This plate is the running deck of a rail cart and ties its frame together. Take its centre as datum, x across and y along. Frame walls stand below it, with outer faces at x = ±431.5 and y = ±994 mm. Two rails, 2,000 mm long, lie on it at x = ±288, each above a tube that ends at cross walls at y = ±785; one wheel presses up to 8 kN on a rail. A control pan, 360 x 280 mm outside, hangs below at (0, -90) and is serviced from above, with rails 336 mm long to be lifted in. Its lid takes eight M6 screws, on a 386 x 306 mm rectangle and at the middles of its sides. A 50 mm square guide tube with 8 mm corners passes at (160, 165), an M18 sensor at (160, 330) and an M16 aerial stud at (-40, 150). The hall is dusty; twenty a year.

One flat S235 plate, laser-cut, does this without tooling. It measures 875 x 2,000 mm, so it stands 6 mm proud of every wall and leaves a ledge for the outside weld. For most of their length the rails have the tubes straight below them, so wheel loads pass through the plate instead of bending it. Beyond the tubes the rails help it to bridge about 200 mm to the end walls. Its 7.94 mm thickness also gives the M6 lid screws nearly eight threads, tapped after welding so that heat can't distort them.

The hatch is 340 x 260 mm. It passes the 336 mm device rails and leaves a 10 mm rim over the pan's outline for the weld. Its corners have a 10 mm radius. The guide's opening is 51 mm square, 0.5 mm clear on each side, so a tube of true size locates itself to within 0.5 mm before welding, one of 49.5 mm to within 0.75 mm, and the weld bridges the gap. A closer opening of 50.4 mm would hold only for a tube of true size: ordinary structural tube may measure 50.5 mm, 0.1 mm too much to enter. Here such a tube still has 0.25 mm on each side. The opening's corners have a 6 mm radius, because a tube's corners may be sharper than 8 mm. At 8 mm corners this leaves the weld a gap of 1.5 mm. Sensor and aerial get plain holes of 18.5 and 16.5 mm.

CAD program (FreeCAD, mm):

```python
"""Deck plate."""

import FreeCAD as App
import Part
from FreeCAD import Vector

T8 = 7.94
CLEAR = {4: 4.5, 5: 5.5, 6: 6.6, 8: 9, 10: 11, 12: 13.5, 16: 16.5}  # clearance holes
DECK_W, DECK_L, DECK_R = 875, 2000, 10
RAIL_X = 288
PLATE_IN = 95
CROSS_BEAM_L = 2 * (RAIL_X - PLATE_IN - T8)
DROP_TRAVEL = 60
DOG_W = 50
BUMPER_L = 40
LANE_X, NEAR_DOG_Y = CROSS_BEAM_L / 2 - DOG_W / 2, 285  # LANE_X is the x of the guide tube and of the sensor
DROP_W = 40
DROP_Y = NEAR_DOG_Y - BUMPER_L - DROP_TRAVEL - DROP_W / 2  # the y of the guide tube
GUIDE_W = 50
GUIDE_HOLE_R = 6  # the tube's corners are 8, but may be sharper
GUIDE_GAP = 0.5  # on each side; ordinary tube may measure 50.5
SENSOR_HOLE = 18.5
PARK_SENSOR_Y = 330
LOWER_AERIAL = (-40, 150)
LOWER_BOX_Y = -90
HATCH = (340, 260)
HATCH_R = 10
HATCH_SCREWS = (386, 306)


def shifted(points, x, y):
    return [(a + x, b + y) for a, b in points]


def rounded_box(w, l, r, x=0, y=0):
    box = Part.makeBox(w, l, T8, Vector(x - w / 2, y - l / 2, 0))
    return box.makeFillet(r, [e for e in box.Edges if e.BoundBox.ZLength > T8 / 2])


def hole(r, x, y):
    return Part.makeCylinder(r, T8 + 2, Vector(x, y, -1))


HATCH_HOLES = [(a * HATCH_SCREWS[0] / 2, b * HATCH_SCREWS[1] / 2) for a in (-1, 0, 1) for b in (-1, 0, 1) if a or b]
PARK_SENSOR = (LANE_X, PARK_SENSOR_Y)

part = rounded_box(DECK_W, DECK_L, DECK_R)
part = part.cut(rounded_box(*HATCH, HATCH_R, 0, LOWER_BOX_Y))  # the hatch over the control pan
part = part.cut(rounded_box(GUIDE_W + 2 * GUIDE_GAP, GUIDE_W + 2 * GUIDE_GAP, GUIDE_HOLE_R, LANE_X, DROP_Y))
for x, y in shifted(HATCH_HOLES, 0, LOWER_BOX_Y):
    part = part.cut(hole(6 / 2, x, y))
part = part.cut(hole(SENSOR_HOLE / 2, *PARK_SENSOR))
part = part.cut(hole(CLEAR[16] / 2, *LOWER_AERIAL))

result = part
Part.show(result)
```
